A stepper motor pushes 1 mm flux-cored solder wire through a tube. The wheel on its shaft has to grip that soft wire without flattening it.

- Heights are from the motor's mounting face. The shaft is 5 mm in diameter and ends at 24 mm; from 9 mm up it has a flat, 2 mm from the axis.
- The wire runs straight past the shaft at height 12.5, its centre 6.34 mm from the axis.
- A 10 mm ball bearing, 4 wide, presses the wire against the wheel with about 13 N.
- The mounting deck's top is at height 2 and mustn't be rubbed.
- At 80 rpm the wire must move at 40 mm/s or more.
- It runs all day and shouldn't lose its grip. 300 a year.

The wire's line settles the diameter. A 12 mm wheel with the wire sunk by 0.16 mm puts its centre at 6 + 0.5 − 0.16 = 6.34 mm. At 80 rpm that feeds 50 mm/s.

A plain knurled rim would press on one line and flatten the wire. So a groove 0.7 wide and 0.2 deep runs round the knurled band, and the wire rides on its two edges, just clear of the floor.

The wheel is 18 long and sits from height 5 to 23, 3 mm above the deck. The knurled band is 6 mm high, around the wire's line. Above a narrow neck is a hub with an M3 set screw at height 19.5, well up the shaft's flat and clear of the bearing.

It is turned from C45 with rim and bore in one chucking, so that they run true. The band is hardened against wear, and the bore reamed to 5.02 mm.

The model, in OpenSCAD:

```openscad
// Feed wheel. A knurled band with a track for the wire, and above it a hub for the set screw.
//
// The wheel's lower end is z = 0, which lies 5 mm above the motor's mounting face.
// The knurl isn't modelled: it covers the rim from z = 4 to 10.

$fn = 96;
eps = 0.01;

LEAD_IN = 0.3;  // chamfer of the reamed bores

SHAFT_D = 5;
WHEEL_D = 12;
WHEEL_Z = 5;
WHEEL_L = 18;
WHEEL_SCREW = 14.5;
WHEEL_GROOVE = [10, 11.1];
WHEEL_NECK = 10.4;
WHEEL_CHAMFER = 0.5;
TRACK_W = 0.7;  // the wire rides on the knurled edges of a groove
TRACK_DEPTH = 0.2;
WIRE_Z = 12.5;
BORE_D = SHAFT_D + 0.02;
SCREW_D = 3;
SCREW_DEPTH = 4.5;

module blank() {
    r = WHEEL_D / 2;
    c = WHEEL_CHAMFER;
    rotate_extrude()
        polygon([
            [0, 0], [r - c, 0], [r, c],
            [r, WHEEL_L - c], [r - c, WHEEL_L], [0, WHEEL_L]
        ]);
}

module groove(neck, z0, z1) {
    rotate_extrude()
        translate([neck / 2, z0])
            square([neck / 2, z1 - z0]);
}

module shaft_bore() {
    translate([0, 0, -eps]) {
        cylinder(h = WHEEL_L + 2 * eps, d = BORE_D);
        cylinder(h = LEAD_IN + 2 * eps, r1 = BORE_D / 2 + LEAD_IN + eps, r2 = BORE_D / 2 - eps);
    }
}

module screw_hole() {
    translate([0, WHEEL_D / 2 + eps, WHEEL_SCREW])
        rotate([90, 0, 0])
            cylinder(h = SCREW_DEPTH + eps, d = SCREW_D);
}

difference() {
    blank();
    groove(WHEEL_NECK, WHEEL_GROOVE[0], WHEEL_GROOVE[1]);
    groove(WHEEL_D - 2 * TRACK_DEPTH, WIRE_Z - WHEEL_Z - TRACK_W / 2, WIRE_Z - WHEEL_Z + TRACK_W / 2);
    shaft_bore();
    screw_hole();
}
```
